Output flange and shaft of a small outer-rotor motor; 1,500 a year. The output face is z = 0 and the motor lies at positive z.
- Load: M3 screws on 30 and 44 mm circles, four each on the same radial lines, entering 4 mm. Torque 2.68 N m, tilt 1.8 N m.
- Bearing inner rings, 15 bore, 17.9 outside; outer rings start at 18.3 mm. The front ring begins at z 9.5, the rear one ends at z 39.5.
- A hollow M13x0.5 screw clamps both rings and their spacer from the rear with 1.1 kN, reaching to z 24.5.
- Steel sleeve, 68/64.6 mm, starts at z 5 and is bonded. The parts warm by 60 K.
- Inside it, 28 equally spaced magnets, 4.5 mm wide, radii 30.5 to 32.26, start at z 8.5. They need spacing.
- Fixed coil ends reach z 6.3, between radii 20.8 and 28.5 mm.
- Keep it light.

Flange and shaft are one piece of 6061-T6, so no joint can upset the squareness of face to axis. It is turned from bar, journal and sleeve seat in one chucking, then milled.

The plate is 5.8 mm thick, 0.5 mm short of the coil ends. The M3 threads are therefore blind, 4.5 mm deep. Four 20 mm pockets between the holes lighten it, down to a 2.5 mm floor.

The shaft is 14.98 mm all along and slides through both rings. It stops at z 39, so that the screw bears on the ring and not on the shaft. Its bore is 12.7 mm, then M13 x 0.5. Clamp and tilt together stress it to about 35 MPa.

The sleeve seat is 64.55 mm. Its 0.05 mm of play takes the adhesive, and is just more than the 0.046 mm by which warm aluminium outgrows steel. A comb of 28 slots, 4.6 mm wide and 1 mm deep, sets the magnets' pitch.

The part in FreeCAD (millimetres):

```python
"""Front cap. Output flange and hollow shaft in one; z = 0 is the output face."""

import FreeCAD as App
import Part
from FreeCAD import Vector

BODY_D = 68
CAP_H, CAP_FACE_D = 5, 60
BEVEL_H = 2
BREAK, LEAD_IN, CHAMFER = 0.2, 0.3, 0.5
M3 = 3
M3_PITCH = 0.5
M3_MOUTH = 3.3
INNER_PCD = 30
OUTER_PCD = 44
HOLES = 4
OUTPUT_THREAD_L, OUTPUT_DRILL_L = 4.5, 5.3  # blind, so that no screw reaches the winding
STACK_L, STACK_TOP = 25, 33.5
STACK_Z = STACK_TOP - STACK_L
BEARING_BORE = 15
BEARING_W = 5
FRONT_BEARING_Z, REAR_BEARING_Z = 9.5, 34.5
SLEEVE_BORE = 64.6
SLEEVE_SEAT_D = SLEEVE_BORE - 0.05  # bonded: the warm aluminium would overstrain a pressed sleeve
POLES = 28
MAGNET_W = 4.5
MAGNET_Z = STACK_Z
CAP_PLATE, HUB_D = 5.8, 17.5
CAP_POCKET_D, CAP_POCKET_PCD, CAP_POCKET_FLOOR = 20, 40, 2.5
COMB_BORE, COMB_SLOT = 61, MAGNET_W + 0.1
COMB_TOP = FRONT_BEARING_Z
RING_GROOVE_D, RING_GROOVE_W = 52.6, 0.6
SHAFT_BORE, SHAFT_BORE_L = 12.7, 21
JOURNAL_D = BEARING_BORE - 0.02  # all along, so that the front bearing guides the magnets over the core
RETAINER_Z = REAR_BEARING_Z + BEARING_W
SHAFT_END = RETAINER_Z - 0.5  # short of the ring's face, so that the retainer bears on the ring
SHAFT_THREAD, SHAFT_PITCH, SHAFT_THREAD_L = 13, 0.5, 16.5

ORIGIN, AXIS = Vector(0, 0, 0), Vector(0, 0, 1)


def half_section(*points):
    """The section of a turned piece, from (diameter, z) points."""
    corners = [Vector(d / 2, 0, z) for d, z in points]
    return Part.Face(Part.makePolygon(corners + corners[:1]))


def polar(shape, count, start=0):
    """Copies of a shape, evenly spaced around the z axis."""
    return [shape.rotated(ORIGIN, AXIS, start + i * 360 / count) for i in range(count)]


cap = half_section(
    (0, 0), (CAP_FACE_D, 0), (BODY_D, BEVEL_H), (BODY_D, CAP_H - BREAK), (BODY_D - 2 * BREAK, CAP_H),
    (SLEEVE_SEAT_D, CAP_H), (SLEEVE_SEAT_D, COMB_TOP - CHAMFER), (SLEEVE_SEAT_D - CHAMFER, COMB_TOP),
    (JOURNAL_D, COMB_TOP), (JOURNAL_D, SHAFT_END - CHAMFER), (JOURNAL_D - 2 * LEAD_IN, SHAFT_END),
    (0, SHAFT_END)).revolve(ORIGIN, AXIS, 360)

# Room for the coil ends
base = Vector(0, 0, CAP_PLATE)
room = Part.makeCylinder(COMB_BORE / 2, COMB_TOP - CAP_PLATE, base)
hub = Part.makeCylinder(HUB_D / 2, COMB_TOP - CAP_PLATE, base)
cap = cap.cut(room.cut(hub))

# Lightening pockets between the mounting holes
pocket = Part.makeCylinder(CAP_POCKET_D / 2, CAP_PLATE - CAP_POCKET_FLOOR,
                           Vector(CAP_POCKET_PCD / 2, 0, CAP_POCKET_FLOOR))
cap = cap.cut(polar(pocket, HOLES, 180 / HOLES))

# A comb spaces the magnets and keys them to the cap
slot = Part.makeBox(BODY_D - COMB_BORE, COMB_SLOT, COMB_TOP - MAGNET_Z,
                    Vector(COMB_BORE - BODY_D / 2, -COMB_SLOT / 2, MAGNET_Z))
cap = cap.cut(polar(slot, POLES))

# Bore, and the thread M13 x 0.5 for the retainer
core_d, thread_z = SHAFT_THREAD - SHAFT_PITCH, SHAFT_END - SHAFT_THREAD_L
bore = half_section(
    (0, 0), (SHAFT_BORE + 2 * CHAMFER, 0), (SHAFT_BORE, CHAMFER), (SHAFT_BORE, SHAFT_BORE_L),
    (core_d, SHAFT_BORE_L), (core_d, thread_z), (SHAFT_THREAD, thread_z),
    (SHAFT_THREAD, SHAFT_END), (0, SHAFT_END)).revolve(ORIGIN, AXIS, 360)
cap = cap.cut(bore)

# Ring groove and mounting holes of the output face
groove = half_section((RING_GROOVE_D - RING_GROOVE_W, 0), (RING_GROOVE_D + RING_GROOVE_W, 0),
                      (RING_GROOVE_D, RING_GROOVE_W / 2)).revolve(ORIGIN, AXIS, 360)
cap = cap.cut(groove)
hole = half_section(
    (0, 0), (M3_MOUTH, 0), (M3, (M3_MOUTH - M3) / 2), (M3, OUTPUT_THREAD_L),
    (M3 - M3_PITCH, OUTPUT_THREAD_L), (M3 - M3_PITCH, OUTPUT_DRILL_L),
    (0, OUTPUT_DRILL_L)).revolve(ORIGIN, AXIS, 360)
for pcd in (INNER_PCD, OUTER_PCD):
    cap = cap.cut(polar(hole.translated(Vector(pcd / 2, 0, 0)), HOLES))

result = cap
Part.show(result)
```
